We need the rear half of the wall round a palletizer's base box, 20 a year. The datum is the slew axis, at the floor plate's top. The top plate's underside is 286 up. The top plate measures 936 × 746 with 158 corner radii and wants a ledge of about 8 all round; the floor plate reaches farther out at the rear. The front half ends on the plane through the axis, its outside faces 920 apart.

The wall carries the machine above: about 5 kN m of tilt and 3 kN m of slewing torque. Anchor nuts sit inside at (±385, 280).

On the rear face sits a connector, centred 140 up. Its body is 108 × 58, with M6 screws at ±65 and ±25. A 220 × 230 hatch cover is centred 190 to the side and 143 up, with M6 screws at ±100 and ±105. A fitter reaches ring bolts through it. Indoors, dusty.

The wall must join two plates, carry tilt and torque, and give flat seats to a connector and a hatch.

One strip of 8 mm S235 is laser-cut with all its openings and rolled at two corners, so the rear half has no corner weld. The outside measures 920 wide and 365 deep, which leaves the 8 mm ledge for the weld under the top plate. The 150 corner radius follows that plate and keeps about 43 mm from each anchor's centre to the wall.

Torque hardly loads it: 3,000 N m / (2 × 0.92 × 0.73 m² × 8 mm) is about 0.3 MPa. The thickness serves the threads instead. Eight M6 holes are tapped straight into it, with 8 mm of thread.

The connector's opening is 110 × 60, 1 mm clear of its body all round. The hatch opening is 170 × 180, so the cover overlaps it by 25 on every side. The cover's edge, at 300, stays on the flat, which ends at 310.

The part in build123d (millimetres):

```python
"""Base rear wall."""

from build123d import *

def grid(us, vs):
    return [(u, v) for u in us for v in vs]


def both(size):
    return (-size, size)


def shifted(points, du, dv):
    return [(u + du, v + dv) for u, v in points]


BASE_X = 460
BASE_Y = 365
BASE_CORNER = 150
BASE_WALL = 8
FLOOR_T = 20
BASE_TOP_Z = 306
SOCKET_Z = 160
BASE_HATCH_AT, BASE_HATCH, BASE_HATCH_SCREWS = (190, 163), (220, 230), grid(both(100), both(105))
SOCKET_SCREWS = grid(both(65), (SOCKET_Z - 25, SOCKET_Z + 25))
NORMALS = {"+x": (1, 0, 0), "-x": (-1, 0, 0), "+y": (0, 1, 0), "-y": (0, -1, 0), "+z": (0, 0, 1), "-z": (0, 0, -1)}
PLANES = {"x": Plane.YZ, "y": Plane.XZ, "z": Plane.XY}
ON_BASE = (Align.CENTER, Align.CENTER, Align.MIN)
CUT = Mode.SUBTRACT
ORIGIN = ((0, 0),)


def point(axis, at, u, v):
    """The point at that place along the axis; u and v are the other two coordinates, in the order x, y, z."""
    return {"x": (at, u, v), "y": (u, at, v), "z": (u, v, at)}[axis]


def spots(face, at, points=ORIGIN):
    """Places on a face such as "-y", each with its z pointing out of the face."""
    return [Plane(point(face[1], at, u, v), PLANES[face[1]].x_dir, NORMALS[face]).location for u, v in points]


def outline(*corners):
    """A polygon; a corner (u, v, r) is rounded."""
    with BuildSketch() as sketch:
        turning = sum(a[0] * b[1] - b[0] * a[1] for a, b in zip(corners, corners[1:] + corners[:1]))
        Polygon(*[c[:2] for c in corners[::1 if turning > 0 else -1]], align=None)
        for u, v, r in (c for c in corners if len(c) > 2 and c[2]):
            fillet(sketch.vertices().sort_by_distance((u, v, 0))[0], r)
    return sketch.sketch


def rect(us, vs, r=0):
    return outline((us[0], vs[0], r), (us[1], vs[0], r), (us[1], vs[1], r), (us[0], vs[1], r))


def folded(t, r, *path):
    """The section of a folded sheet: one skin runs along the path, the metal lies to its left, and bends have the inside radius r."""
    ways = [(Vector(b) - Vector(a)).normalized() for a, b in zip(path, path[1:])]
    near, far = [], []
    for p, before, after in zip(path, ways[:1] + ways, ways + ways[-1:]):
        turn = before.cross(after).Z
        left = Vector(-before.Y - after.Y, before.X + after.X) * (t / (1 + before.dot(after)))
        radii = (0, 0) if abs(turn) < 1e-9 else (r + t, r) if turn > 0 else (r, r + t)
        near.append((*p, radii[0]))
        far.append((p[0] + left.X, p[1] + left.Y, radii[1]))
    return outline(*near, *far[::-1])


def slab(axis, span, sketch, mode=Mode.ADD):
    """Extrudes a sketch along the axis over the span."""
    extrude(Pos(point(axis, span[0], 0, 0)) * (PLANES[axis] * sketch), span[1] - span[0], NORMALS["+" + axis], mode=mode)


def disc(axis, span, d, points=ORIGIN, mode=Mode.ADD):
    with Locations(*spots("+" + axis, min(span), points)):
        Cylinder(d / 2, abs(span[1] - span[0]), align=ON_BASE, mode=mode)


def bore(axis, span, d, points=ORIGIN):
    disc(axis, span, d, points, CUT)


def base_wall():
    slab("z", (0, BASE_TOP_Z - FLOOR_T), folded(BASE_WALL, BASE_CORNER - BASE_WALL, (BASE_X, 0), (BASE_X, BASE_Y), (-BASE_X, BASE_Y), (-BASE_X, 0)))


wall = (BASE_Y - BASE_WALL, BASE_Y)
with BuildPart() as piece:
    base_wall()
    slab("y", wall, rect(both(55), (SOCKET_Z - FLOOR_T - 30, SOCKET_Z - FLOOR_T + 30), 8), CUT)  # the connector's opening
    slab("y", wall, Pos(BASE_HATCH_AT[0], BASE_HATCH_AT[1] - FLOOR_T) * rect(*(both(s / 2 - 25) for s in BASE_HATCH), 15), CUT)
    bore("y", wall, 6, shifted(SOCKET_SCREWS + shifted(BASE_HATCH_SCREWS, *BASE_HATCH_AT), 0, -FLOOR_T))

result = piece.part
```
